The outermost coil of a transformer limb stands upright on a ring, which insulates its lower end and passes the clamping force down. Datum: the coil's axis and lower end face.

- Coil: radius 237 to 271 mm. Its force of 30 kN comes down through 16 evenly spaced columns of spacers, each 30 mm wide.
- Below: eight radial ribs, 26 mm wide, reaching out to radius 272 mm, each midway between two columns. Their height can be set so that they lie 35 to 60 mm below the coil.
- Inside: an insulating cylinder whose spacing sticks reach radius 237 mm and hang 30 mm below the coil. It must not touch the ribs.
- The next limb's ring has its axis 560 mm away.
- Oil at 85 °C; 5 kV test to earth.
- 180 a year.

Height is the main choice. The cylinder hangs 30 mm below the coil, so a 40 mm ring keeps it 10 mm off the ribs.

That height also carries the load. Each column brings 30/16 = 1.9 kN, and stands about 50 mm along the ring from the middle of the nearest rib. Even as a plain cantilever, 1,900 × 50 over a section 33.5 mm wide and 40 mm high gives about 11 MPa. On the eight ribs the pressure is 30,000/(8 × 26 × 33.5) = 4.3 MPa. Laminated pressboard bears both, soaks up oil and insulates, where a metal ring would be a shorted turn.

The outside follows the coil at 542 mm across, which leaves 18 mm to the next limb's ring. The bore is 475 mm, half a millimetre clear of the sticks all round. The ring is routed from board in one piece.

The part in build123d (millimetres):

```python
"""LV end ring. Its underside lies on z = 0; the coil's lower end face, the brief's datum, is at z = 40."""

import math
from build123d import *

END_RING_H = 40
CORE_DUCT = 5
DUCT = 8
RING_PLAY = 0.5
CORE_TUBE = (135, 139)
TAP_COIL = (CORE_TUBE[1] + CORE_DUCT, CORE_TUBE[1] + CORE_DUCT + 17)
HV_TUBE = (TAP_COIL[1] + DUCT, TAP_COIL[1] + DUCT + 4)
HV_COIL = (HV_TUBE[1] + DUCT, HV_TUBE[1] + DUCT + 35)
LV_TUBE = (HV_COIL[1] + DUCT, HV_COIL[1] + DUCT + 5)
LV_COIL = (LV_TUBE[1] + DUCT, LV_TUBE[1] + DUCT + 34)


def polar(r, angle):
    return r * math.cos(math.radians(angle)), r * math.sin(math.radians(angle))


def sector(r0, r1, start, end, plane=Plane.XY):
    with BuildSketch(plane) as sketch:
        Circle(r1)
        Circle(r0, mode=Mode.SUBTRACT)
        Polygon((0, 0), *[polar(2 * r1, start + (end - start) * k / 3) for k in range(4)], align=None, mode=Mode.INTERSECT)
    return sketch.sketch


def disc(d, t, bore=0, holes=()):
    """A disc, ring or tube on z = 0; holes are (diameter, places)."""
    with BuildPart() as part:
        with BuildSketch():
            Circle(d / 2)
            if bore:
                Circle(bore / 2, mode=Mode.SUBTRACT)
            for size, places in holes:
                with Locations(*places):
                    Circle(size / 2, mode=Mode.SUBTRACT)
        extrude(amount=t)
    return part.part


radii = LV_COIL
gap = 0

with BuildPart() as part:
    add(disc(2 * radii[1], END_RING_H, 2 * (radii[0] + RING_PLAY)))
    if gap:
        extrude(sector(radii[0] - 1, radii[1] + 1, -gap / 2, gap / 2), END_RING_H, mode=Mode.SUBTRACT)

result = part.part
```
